A rib inside a round plug receptacle that lets the plug, and the receptacle itself, go on in one position only. Depths are from the receptacle's mouth.

- The receptacle is 304L with a 23.8 bore. Its rim is 1.3 thick, with a 0.7 outer chamfer and a notch 1.7 wide and 2 deep.
- The plug's keyway takes a rib 1.5 wide that stands 1 in from the bore.
- A ceramic disc inside has a keyway 1.8 wide with its floor at radius 10.6, from depth 26.5 to 29.5. The rib must enter it by at least 1.5 without touching the floor.
- Nothing may stand out past the rim or its chamfer.
- Air side, baked to 450 °C.
- 400 a year.

The plug fixes the width at 1.5, so the rib can be a flat profile cut from 1.5 sheet, with the sheet's thickness as its width. I use 304L, which welds to the receptacle, and cut it by laser, then tumble off the burrs.

The rib stands 1 high and is 28 long. It starts 0.4 below the mouth and ends at 28.4, which puts 1.9 of it in the ceramic's keyway, with 0.15 at each side and 0.3 over the floor.

A tab, 1.3 by 1.6, reaches out into the notch. It sets depth and angle before welding and gives the fused weld a place away from the bore. Its outer corner is bevelled by 1.2; left square, it would stand 0.3 out of the rim's chamfer.

The tab's weld alone is not enough. The rib runs on 26.4 past the notch, and with a section modulus of 1 × 1.5² / 6 = 0.375 mm³ and a yield of 170 MPa, 2.4 N sideways at its far end would bend it for good. So it is also spot welded to the bore along its length, on a slotted mandrel, which leaves no bead in the plug's way.

CAD program (FreeCAD, mm):

```python
"""Key. x points outward from the shell's bore, y along it from the floor of the notch."""

import FreeCAD as App
import Part
from FreeCAD import Vector

SHELL_BORE = 23.8
RELIEF_D = 26.4
NOTCH_DEPTH = 2
KEY_W, KEY_H, KEY_SETBACK, KEY_BEVEL = 1.5, 1, 0.4, 1.2
KEY_L = 28  # runs on into the insulator's keyway, so the shell goes on one way only
KEY_TAB_H, KEY_TAB_L = (RELIEF_D - SHELL_BORE) / 2, NOTCH_DEPTH - KEY_SETBACK

z = -KEY_W / 2
outline = Part.makePolygon([
    Vector(-KEY_H, KEY_TAB_L - KEY_L, z),
    Vector(0, KEY_TAB_L - KEY_L, z),
    Vector(0, 0, z),
    Vector(KEY_TAB_H, 0, z),
    Vector(KEY_TAB_H, KEY_TAB_L - KEY_BEVEL, z),
    Vector(KEY_TAB_H - KEY_BEVEL, KEY_TAB_L, z),
    Vector(-KEY_H, KEY_TAB_L, z),
    Vector(-KEY_H, KEY_TAB_L - KEY_L, z),
])
key = Part.Face(outline).extrude(Vector(0, 0, KEY_W))

result = key
Part.show(result)
```
